An elastomer barbell rest is held down by M8 screws tightened to 15 N·m, and this part must take the clamping force so that the elastomer is squeezed by just 0.5 mm. It stands on the head of a rivet nut, 15 mm across, and a wide washer with an 8.4 mm hole lies on its top. Between those two faces the elastomer is 28 mm high when free; it forms a boss 20 mm across, with a hole made to suit this part. Sweat can reach it. Eight go into each bench, 4,000 a year.

The length follows from the squeeze: 28 − 0.5 = 27.5 mm. After that the washer meets steel and the screw can be tightened fully.

At 15 N·m an M8 screw pulls with about 15 / (0.2 × 0.008) = 9.4 kN. Mild steel tube, 12 mm outside with a 1.5 mm wall, has 49.5 mm² of section and so carries 190 MPa, below its yield of 235. The 9 mm bore clears the screw. The outside stays within the 15 mm nut head, so the whole end is supported, and leaves about 4 mm of elastomer round it in the boss.

It is sawn from stock tube, tumbled to take the burrs off both ends, and zinc plated against sweat.

The model, in CadQuery:

```python
"""Rest sleeve."""

import cadquery as cq

LUG_H = 35
SINK_DEPTH = 5.5
RIVNUT_HEAD_T = 1.5
REST_SLEEVE_D = 12
REST_SLEEVE_WALL = 1.5
REST_SQUEEZE = 0.5
REST_SLEEVE_L = LUG_H - SINK_DEPTH - REST_SQUEEZE - RIVNUT_HEAD_T

sleeve = (
    cq.Workplane("XY")
    .circle(REST_SLEEVE_D / 2)
    .circle(REST_SLEEVE_D / 2 - REST_SLEEVE_WALL)
    .extrude(REST_SLEEVE_L)
)

result = sleeve
```
